This is one of the friction plates in a slipping clutch, which guards the gear of a robot's shoulder, hip or knee. It stands still with the drive's housing while steel plates slide on it.

- It sits in a basket 129.4 mm inside, which has 18 open notches, 6 mm wide. The housing's bore round the basket is 135 mm.
- A hub of 109 mm turns inside it.
- The steel faces beside it run from 109.4 to 129 mm across.
- Five plates share 5 mm of depth.
- The springs press with 23 kN. One plate passes up to 330 N m into the basket.
- It must slide along the notches as the pack wears.
- Gear grease; long rests, then a sudden slip.
- 36 a year.

Sliding on steel after months at rest calls for a metal that doesn't seize, so the plate is phosphor bronze. At 1 mm thick it takes its share of the depth, and it can be laser cut from sheet without a die.

The friction ring runs from 109.4 to 129 mm, the same as its steel partners. That gives 3,670 mm² of face, and 23,000 / 3,670 = 6.3 MPa of pressure. The bore stays 0.2 mm clear of the hub all round.

Eighteen teeth, 5.8 mm wide, stand in the 6 mm notches with 0.2 mm of play, so the plate can follow wear. They end at 134.4 mm, 0.3 mm short of the housing. About 2.5 mm of each tooth bears: 330 / 0.066 / 18 = 278 N on 2.5 mm² is 111 MPa, which hard-rolled bronze can stand.

The model, in build123d:

```python
"""Root outer plate. Bronze on steel, in the gear's grease, at 6.3 MPa. The clutch has six sliding faces: five in this pack, and one behind the gear's toothed ring."""

import math
from collections import namedtuple
from build123d import *

Stack = namedtuple("Stack", "front flange lip bearing hub thread seam motor shield")  # where each part ends or starts
Gear = namedtuple("Gear", "size ratio d width cup length boss boss_t pilot screws")  # catalogue sizes; length: from the cup's mounting face to the circular spline
Race = namedtuple("Race", "bore d ring seal lip screws")  # crossed roller bearing; ring: over its inner ring, whose lip has the output flange's threads
Spring = namedtuple("Spring", "d bore t cone shim_bore")  # two ring disc springs in series, under a DIN 988 shim
Pack = namedtuple("Pack", "collar face hub")  # the clutch: over its hub's collar, over the plates' faces, and the thickness of the hub's flange
PLATES = ("outer", "inner", "outer", "inner", "outer")
LINING_T, WEB_T, SHIELD_T, POST_H, BOARD_ROOM, COVER_T = 1, 3.5, 3, 4.5, 7.5, 10


class Drive(namedtuple("Drive", "name drum flutes flange stack gear race spring pack stator brake rear shield_pcd rear_screws out_screws lead rated peak rpm")):
    """One size of drum drive, and the levels that follow from its stack."""
    spline_z = property(lambda self: self.stack.hub + self.gear.length)
    pack_z = property(lambda self: self.spline_z - self.pack.hub - len(PLATES) * LINING_T)
    web_z = property(lambda self: self.spline_z + self.gear.width + LINING_T)
    stator_z = property(lambda self: self.web_z + WEB_T)
    board_z = property(lambda self: self.stack.shield + SHIELD_T + POST_H)
    end = property(lambda self: self.board_z + BOARD_ROOM)
    length = property(lambda self: self.end + COVER_T)


ROOT = Drive("Root", 146, 72, 130, Stack(0.5, 10, 16.5, 26, 14, 30.5, 41, 93.5, 94), Gear(40, 160, 135, 17, 102, 34, 64, 4, 32, (10, 50, 20)),
             Race(105, 139, 121, 127, 74, (6, 88, 12)), Spring(130, 113, 4, 1.8, 105), Pack(109, 129, 3), (80, 115), 70, 126.5, 120.5, (6, 136), (6, 110), 40.5, 430, 660, 10)
CLUTCH_GAP = 0.2
PLATE_TEETH = 18
PLATE_NOTCH = 6
X, Y, Z = Vector(1, 0, 0), Vector(0, 1, 0), Vector(0, 0, 1)


def disc(d, at=(0, 0)):
    with BuildSketch() as sketch, Locations(at):
        Circle(d / 2)
    return sketch.sketch


def pad(sketch, axis, start, end, mode=Mode.ADD):
    """Extrudes a sketch along x (drawn in y, z), y (drawn in x, z) or z."""
    plane = Plane.YZ.offset(start) if axis is X else Plane.XZ.offset(-start) if axis is Y else Plane.XY.offset(start)
    extrude(plane * sketch, abs(end - start), dir=axis * math.copysign(1, end - start), mode=mode)


def make_plate(sketch, thickness):
    with BuildPart() as plate:
        pad(sketch, Z, 0, thickness)
    return plate.part


def plate_teeth(d, width):
    """The clutch plates' teeth, or their notches, across that diameter."""
    with BuildSketch() as sketch, PolarLocations(d / 2, PLATE_TEETH):
        Rectangle(2 * PLATE_NOTCH, width)
    return sketch.sketch


size = ROOT

with BuildSketch() as plate:
    add(plate_teeth(size.gear.d, PLATE_NOTCH - CLUTCH_GAP) & disc(size.gear.d - 3 * CLUTCH_GAP))
    Circle(size.pack.face / 2)
    Circle(size.pack.collar / 2 + CLUTCH_GAP, mode=Mode.SUBTRACT)

result = make_plate(plate.sketch, LINING_T)
```
